The free end of a getter cartridge needs a part that ties three rods together and steadies six stacks of about 0.07 kg each when the pump lies sideways. It rests on the ends of the 3 mm rods, tapped M2, on a 42 mm radius at 30°, 150° and 270°; above that plane rise six stack tips, 2.6 mm thick and 0.5 mm high, on a 45 mm radius every 60° from 0°, and twelve shield tabs, 2.3 x 0.5 mm and 1 mm high, on a 42.7 mm radius 21° either side of each tip. Tips and tabs must slide as they heat, the tabs by 0.3 mm; gas must reach the middle of the cartridge, and the part comes off at each getter exchange. It passes a 101.8 mm port, has 13 mm of height, and sees ultra-high vacuum and 450 °C bakes, at 200 a year.

This part has to guide tips and tabs in the plane and leave them free along the axis. I make it a flat hexagonal ring of 2 mm 316L, 90 mm across flats and 5.5 mm wide, which leaves the middle open to gas. Over its rounded corners it measures 97.7 mm and passes the port.

It is laser-cut; the guides are then milled from below. Under each corner a notch 3 mm wide and 1 mm deep takes a stack's tip with 0.2 mm of play at each side and 0.5 mm above it. The notch has round ends to suit the cutter and opens inward.

Twelve round pockets, 2.5 mm wide and 1.3 mm deep, hold the shield tabs and leave the 0.3 mm they need for growth. They stop 0.7 mm short of the upper face.

Three M2 screws, countersunk from above at the middle of alternate flats, hold the ring. They can be reached from the open end, so it lifts off first at an exchange.

CAD program (build123d, mm):

```python
"""Top ring."""

from math import cos, radians, sin
from build123d import *

SCREWS = {2: (0.4, 2.4, 3.8, 4.6, 1.9), 2.5: (0.45, 2.9, 4.7, 5.6, 2.8), 3: (0.5, 3.4, 5.5, 6.4, 3.1)}
ROD_M = 2
STACKS = 6
STACK_R = 31
HEX_AF, HEX_CORNER, PLATE_T = 90, 20, 2  # 97.7 over the corners, flush with the shields
VALLEY_R = 42
TIE_ANGLE = 30
RING_W, NOTCH_W, NOTCH_DEPTH = 5.5, 3, 1
SHEET_T = 0.5
SHIELD_R = 17.9
TAB_PLAY = 0.2
TAB_POCKET = 1.3
TOP_TAB_W = 2.3
TOP_TAB_ANGLE = 60
ROD_OFFSET = 14
UP = (Align.CENTER, Align.CENTER, Align.MIN)


def polar(r, angle):
    return r * cos(radians(angle)), r * sin(radians(angle))


def circle_of(r, count, start=0):
    return [polar(r, start + 360 / count * k) for k in range(count)]


def on_stack(k, x, y):
    """A point of stack k, in the cage's coordinates."""
    p = Vector(STACK_R + x, y).rotate(Axis.Z, 360 / STACKS * k)
    return p.X, p.Y


def tab_places(angle):
    """Where the shields' tabs meet a plate."""
    return [on_stack(k, *polar(SHIELD_R - SHEET_T / 2, side * angle)) for k in range(STACKS) for side in (1, -1)]


TIES = circle_of(VALLEY_R, 3, TIE_ANGLE)


def hexagon(inset=0):
    with BuildSketch() as outline:
        RegularPolygon(HEX_AF / 2 - inset, STACKS, major_radius=False)
        fillet(outline.vertices(), HEX_CORNER - inset)
    return outline.sketch


def countersunk(thread, places, z, from_below=False):
    """Countersunk screw holes in the piece that is being built."""
    _, hole, _, sink, _ = SCREWS[thread]
    with Locations([Location((x, y, z), (180 * from_below, 0, 0)) for x, y in places]):
        CounterSinkHole(hole / 2, sink / 2, PLATE_T, 90)


with BuildPart() as ring:
    with BuildSketch():
        add(hexagon())
        add(hexagon(RING_W), mode=Mode.SUBTRACT)
    extrude(amount=PLATE_T)
    countersunk(ROD_M, TIES, PLATE_T)
    with BuildSketch():  # each notch guides the tip of a stack's outer rod
        with PolarLocations(STACK_R + ROD_OFFSET - NOTCH_W / 2, STACKS):
            SlotCenterToCenter(NOTCH_W, NOTCH_W)
    extrude(amount=NOTCH_DEPTH, mode=Mode.SUBTRACT)
    with Locations(tab_places(TOP_TAB_ANGLE)):
        Cylinder((TOP_TAB_W + TAB_PLAY) / 2, TAB_POCKET, align=UP, mode=Mode.SUBTRACT)

result = ring.part
```
